- A flat frame that presses fabric onto a feed plate all round a sewing field, and slides with it.
- Datum: the machine's middle line, and the axis of two hinges behind the frame.
- Needle's field: 300 mm to each side, from 71 to 471 mm in front of the hinge axis. The presser foot reaches 9.3 mm to the left of the needle and 3 mm in other directions.
- Two side bars lie on top, 317 mm from the middle line, with M4 screws 91, 201, 311 and 421 mm in front of the axis. A rear bar has M4 screws 54 mm in front of it, 95 and 280 mm to each side. All these screws reach 3.8 mm below the bars.
- Each side bar is pressed down with 105 N.
- The frame tilts up between two arms 651 mm apart.
- Weight slows the feed. 200 a year.

The window has to clear the foot, not just the needle. It is 620 mm wide, 10 mm beyond the field at each side, so the foot passes with 0.7 mm to spare. In depth it is 440 mm, with 8 mm at the rear. Outside, 648 mm leaves 1.5 mm to each arm.

That leaves side strips only 14 mm wide, and the bars on top stiffen them. The plate is 4 mm thick so that the bars' M4 screws find more than five turns of thread and end just inside it, without nuts that would mark the fabric.

Stainless 304 is cut by laser and tapped. It slides on fabric without rust or paint. The frame weighs 35,600 mm² x 4 mm x 7.9 g/cm³ = 1.1 kg. Aluminium would save 0.7 kg, but its threads and edges would wear sooner.

The front strip is 16 mm wide. Over 620 mm it bends easily by itself, and would grip least in its middle. Only 30 N spread along it would lift the middle by 30 x 620³ / (384 x 200,000 x 85) = 1.1 mm, even with its ends held. That is more than thin fabric measures, which could slip there. So this strip takes a bar too, on four more M4 holes 511 mm in front of the axis, 95 and 280 mm to each side.

The side bars' designer is asked for this bar: aluminium, 12 mm wide, 20 mm high and 600 mm long, with screws that also reach 3.8 mm below it. It makes the strip 33 times as stiff. Even if its ends can tilt, 30 N then lifts the middle by 5 x 30 x 620³ / (384 x 569,000,000) = 0.16 mm, less than shirt cotton measures. A bar of 14 x 14 mm would leave 0.4 mm. The side bars are to reach 511 mm in front of the axis as well, so that they hold the front corners down. Together this adds 0.5 kg.

CAD program (CadQuery, mm):

```python
"""Frame. X = 0 is the middle line. Y runs to the back, with the hinge axis at y = 291. Z runs up, with the frame's underside at z = 1.4."""

import cadquery as cq

SIDES = (1, -1)
POSE_Y = 20
FRAME_SIZE, FRAME_WINDOW, FRAME_THICK, FEED_PLATE_THICK, FEED_PLATE_GAP = (648, 476), (620, 440), 4, 1.2, 0.2
FRAME_Y, WINDOW_Y = POSE_Y - 10, POSE_Y - 12  # the middles of the frame and of its window; that of the needle's field is at POSE_Y
SIDE_BAR_SIZE = 14
SIDE_BAR_SCREW_Y = (-130, -20, 90, 200)

FRAME_H = FEED_PLATE_GAP + FEED_PLATE_THICK
SIDE_BAR_X = (FRAME_SIZE[0] - SIDE_BAR_SIZE) / 2


def pad(y, size, radius):
    """A plate of the frame's thickness with round corners, its middle at y."""
    return (
        cq.Workplane("XY", origin=(0, y, FRAME_H))
        .rect(*size)
        .extrude(FRAME_THICK)
        .edges("|Z")
        .fillet(radius)
    )


SIDE_BAR_SCREWS = [(side * SIDE_BAR_X, y) for side in SIDES for y in SIDE_BAR_SCREW_Y]
REAR_BAR_Y = WINDOW_Y + FRAME_WINDOW[1] / 2 + 9
REAR_BAR_SCREWS = [(x, REAR_BAR_Y) for x in (-280, -95, 95, 280)]
FRONT_BAR_Y = WINDOW_Y - FRAME_WINDOW[1] / 2 - 8  # it keeps the front strip from bending up
FRONT_BAR_SCREWS = [(x, FRONT_BAR_Y) for x in (-280, -95, 95, 280)]

frame = (
    pad(FRAME_Y, FRAME_SIZE, 8)
    .cut(pad(WINDOW_Y, FRAME_WINDOW, 4))
    .faces(">Z")
    .workplane(origin=(0, 0, 0))
    .pushPoints(SIDE_BAR_SCREWS + FRONT_BAR_SCREWS + REAR_BAR_SCREWS)
    .hole(4)
)

result = frame
```
